A 150 mm wafer, 0.675 mm thick, bakes on this plate at up to 300 °C, and its temperature may differ by ±1 K at most. Tweezers lay it down from the front and must reach about 7 mm under its edge; it must not slide off.

Taking the centre of the underside as datum, a 750 W sheet heater 154 mm square is pressed on from below. Its tracks leave bare a lane 12 mm wide round a 100 mm square, and the middle 50 mm square. Eight M4 clamp screws at ±50, ±17 and ±17, ±50 and four M4 mounting screws at ±50, ±50 pull with 130 N each. Two M6 probes sit at 0, 0 and -16, 0, and an M4 earth screw at 0, -16. A springy sealing sheet with a 156.5 mm square opening must be pressed from above, 11 mm up. A fixed deck round the plate has a 162.5 mm opening, and its top is 12.8 mm up. Solvent vapour is present. 300 a year.

Evenness asks for a good conductor. 6061 aluminium is that, and it mills well and takes hard anodising, which resists tweezers and solvent. The blank is milled, stress relieved, then lapped, because an uneven air gap under the wafer means uneven heat.

The plate is 15 mm thick, more than the 12 mm lane without tracks that it has to bridge. The bare middle is wider, 50 mm, and is fed from its edges. Taking a loss of 5 kW/m² at 300 °C and a conductivity of 167 W/(m K), its centre lies 0.074 × 5000 × 0.05² / (167 × 0.015) = about 0.4 K below its edges, which ±1 K allows. All screw holes are blind from below, 12 mm deep, and leave 3 mm under the face.

The body is 154 mm square like the heater. The top 4 mm widen to 160, a brim that overlaps the sealing sheet by 1.75 mm a side. Cold, it stands 1.25 mm clear of the deck; at 300 °C it grows about 0.5 mm a side.

Four reamed holes on a 154.5 mm circle take 3 mm stop pins, which leave the wafer 0.75 mm of play at each pin. They are 2.98 mm so the pins stay tight when hot. A front notch, 14 × 12 × 2.5 mm, gives the tweezers their 7 mm. Threads, reamed holes and the earth face stay uncoated.

The part in FreeCAD (millimetres):

```python
"""Hot plate."""

from math import cos, radians, sin
import FreeCAD as App
import Part
from FreeCAD import Vector

PLATE, PLATE_T, PLATE_R, PLATE_THREAD = 160, 15, 4, 12  # square wafer chuck for a 150 wafer
HEATER, BRIM_T = 154, 4  # the plate's top overhangs its heated body, and presses the plate seal
NOTCH_W, NOTCH_L, NOTCH_H, NOTCH_R = 14, 12, 2.5, 3.5  # tweezers reach 7 under the wafer
STOP_CIRCLE = 154.5
STOP_D = 3
STOP_HOLE = 7.5
STOP_FIT = 0.02  # an undersize dowel reamer keeps the pins tight in the hot plate
LANE = 50
SCREW_PITCH = 34
CLUSTER = 16
PROBES = [(0, 0), (-CLUSTER, 0)]
PLATE_EARTH = (0, -CLUSTER)


def corners(w, h):
    return [(i * w / 2, j * h / 2) for i in (-1, 1) for j in (-1, 1)]


def polar(r, angle):
    return r * cos(radians(angle)), r * sin(radians(angle))


def rounded_box(w, l, h, r, center):
    """Box with rounded upright edges, centred in x and y on the point at its base."""
    box = Part.makeBox(w, l, h, center - Vector(w / 2, l / 2, 0))
    return box.makeFillet(r, [e for e in box.Edges if e.BoundBox.ZLength > h / 2])


MOUNTS, CLAMPS = corners(2 * LANE, 2 * LANE), corners(2 * LANE, SCREW_PITCH) + corners(SCREW_PITCH, 2 * LANE)
STOPS = [polar(STOP_CIRCLE / 2, 45 + 90 * k) for k in range(4)]

body = rounded_box(HEATER, HEATER, PLATE_T, PLATE_R, Vector(0, 0, 0))
brim = rounded_box(PLATE, PLATE, BRIM_T, PLATE_R, Vector(0, 0, PLATE_T - BRIM_T))
plate = body.fuse(brim).removeSplitter()

cuts = [rounded_box(NOTCH_W, 2 * NOTCH_L, NOTCH_H, NOTCH_R, Vector(0, -PLATE / 2, PLATE_T - NOTCH_H))]
for x, y in STOPS:
    cuts.append(Part.makeCylinder((STOP_D - STOP_FIT) / 2, STOP_HOLE, Vector(x, y, PLATE_T - STOP_HOLE)))
for x, y in MOUNTS + CLAMPS + [PLATE_EARTH]:
    cuts.append(Part.makeCylinder(2, PLATE_THREAD, Vector(x, y, 0)))
for x, y in PROBES:
    cuts.append(Part.makeCylinder(3, PLATE_THREAD, Vector(x, y, 0)))

result = plate.cut(cuts).removeSplitter()
Part.show(result)
```
